Two cabinet doors meet at a narrow upright strip of the sheet front. Something behind that strip must stop both doors flush with the front.

Requirements, from the strip's centre line at the doors' mid-height:
- The strip is 72 mm wide. Front and doors are both 1.2 mm thick.
- The shut doors' edges lie at 38 mm on either side.
- Free height behind the strip: 213 mm down, 220 mm up.
- A leaf spring that pushes the doors ajar is held on an M6 press-in stud, 170 mm above the centre; the stud needs a 6 mm hole.
- Doors are shut by hand, often hard, and the front is washed down.
- One per cabinet, 150 a year.

Front and doors have the same thickness, so a flat plate on the back of the strip stops the doors exactly flush. No bend or adjustment is needed.

The plate is 100 mm wide. It stands out 14 mm on each side of the strip, and 12 mm of that lies behind each door. At 400 mm high it supports most of the doors' straight edges and stays within the free height at both ends.

It is laser cut from 1.5 mm stainless steel 304, which resists the washing and can be spot welded to the thin front. The corners have a 6 mm radius, so no sharp point stands in the door opening. The only hole, 6 mm, takes the spring's stud 170 mm above the middle.

The model, in CadQuery:

```python
"""Door stop. Behind the strip between the doors; both doors shut against it.

Origin on the strip's back, on its centre line at the doors' mid-height; y points down, z into the cabinet.
"""

import cadquery as cq

SKIN = 1.5
DOOR_IN = 36
SPRING_UP = 170

stop = (
    cq.Workplane("XY")
    .rect(2 * DOOR_IN + 28, 400)
    .extrude(SKIN)
    .edges("|Z")
    .fillet(6)
    .faces(">Z")
    .workplane(origin=(0, 0, 0))
    .pushPoints([(0, -SPRING_UP)])
    .hole(6)
)

result = stop
```
